- Control panel on the door of a driverless truck: a touch screen, a reset button, a key selector, a push button and a service socket.
- It covers an opening in the door's face, 410 x 216, and is fixed round its rim from outside.
- Screen: front frame 236 x 162, on the panel's outside. The body behind it is 205.4 x 131.4. M4 threads, 5 deep, in the frame's back at ±110 x ±73 from its centre.
- The four controls are the 22 mm type. Behind the buttons sit contact blocks, 30 x 38, which must pass through the door's opening.
- Gloved hands use it, and each control needs room around it.
- Indoors, wiped with damp cloths. 200 a year.

The panel is 442 x 252, so it laps the opening by 16 at the sides and 18 above and below. That is enough for a row of spot welds. It is flat 2 mm DC01: the welded rim and the screen's frame stiffen it, and an M4 x 6 screw from behind still gets 4 mm of thread in the screen.

The screen's cut-out is 206 x 132, 0.3 larger than the body on each side, and the frame hides its edge. The screen sits 4 above the middle.

The controls stand in the corners, 174 out from the centre. From there to the screen's frame is 56, so a gloved finger doesn't touch the glass. The contact blocks reach 189 out and 73 up, well inside the door's opening. Their holes are 22.5.

A laser cuts all this in one pass, and a new set of controls needs only a new cutting file. Brushed edges and powder coat finish it.

The part in build123d (millimetres):

```python
"""Screen panel."""

import math
from build123d import *

CLEAR = {3: 3.4, 4: 4.5, 5: 5.5, 6: 6.6, 8: 9, 10: 11, 12: 13.5, 16: 17.5}  # ISO 273 medium
EDGE_BREAK = 0.3  # large plates that a hand meets are brushed to this chamfer after cutting


def grid(us, vs):
    return [(u, v) for u in us for v in vs]


def pm(v):
    return (-v, v)


PANEL_T = 2
BUTTONS, BUTTON_HOLE = [(-174, 54), (174, 54), (174, -53), (-174, -53)], 22.5  # IEC 60947-5-1 D22
SCREEN = (236, 162)
SCREEN_Z = 4
SCREEN_HOLES = grid(pm(110), pm(73))
CUT = Mode.SUBTRACT


def sin(a):
    return math.sin(math.radians(a))


def tan(a):
    return math.tan(math.radians(a))


def outline(*points):
    """A face through corners (u, v), or (u, v, radius) where the corner is rounded."""
    corners = []
    for k, p in enumerate(points):
        here = Vector(p[0], p[1])
        if len(p) < 3 or not p[2]:
            corners.append([here])
            continue
        a, b = ((Vector(q[0], q[1]) - here).normalized() for q in (points[k - 1], points[(k + 1) % len(points)]))
        half = a.get_angle(b) / 2
        corners.append([here + a * p[2] / tan(half), here + (a + b).normalized() * (p[2] / sin(half) - p[2]), here + b * p[2] / tan(half)])
    edges = []
    for this, after in zip(corners, corners[1:] + corners[:1]):
        if len(this) == 3:
            edges.append(Edge.make_three_point_arc(*this))
        if (after[0] - this[-1]).length > 1e-5:
            edges.append(Edge.make_line(this[-1], after[0]))
    face = Face(Wire(edges))
    return face if face.normal_at().Z > 0 else -face


def rect(u0, u1, v0, v1, r=0):
    return outline((u0, v0, r), (u1, v0, r), (u1, v1, r), (u0, v1, r))


def cut_out(*faces):
    for face in faces:
        add(face, mode=CUT)


def holes(d, points):
    with Locations(*points):
        Circle(d / 2, mode=CUT)


def break_edges(sheet, t, size):
    """Chamfers the cut edges on both sides of a sheet t thick, all but small round holes and the reliefs at bends. A size of 0 leaves the blank as it is cut."""
    if size:
        crosses = lambda edge: abs(edge.length - t) < 0.01
        small = lambda edge: edge.radius < 11.5 if edge.is_closed else edge.length < 5
        cuts = [face for face in sheet.faces() if any(map(crosses, face.edges()))]
        chamfer([edge for face in cuts for edge in face.edges() if not crosses(edge) and not small(edge)], size)


edge = EDGE_BREAK

with BuildPart() as panel:
    with BuildSketch():
        add(rect(*pm(221), *pm(126), 6))
        cut_out(rect(*pm(SCREEN[0] / 2 - 15), SCREEN_Z - SCREEN[1] / 2 + 15, SCREEN_Z + SCREEN[1] / 2 - 15, 1))
        holes(CLEAR[4], [(x, y + SCREEN_Z) for x, y in SCREEN_HOLES])
        holes(BUTTON_HOLE, BUTTONS)
    extrude(amount=PANEL_T)
    break_edges(panel, PANEL_T, edge)

result = panel.part
```
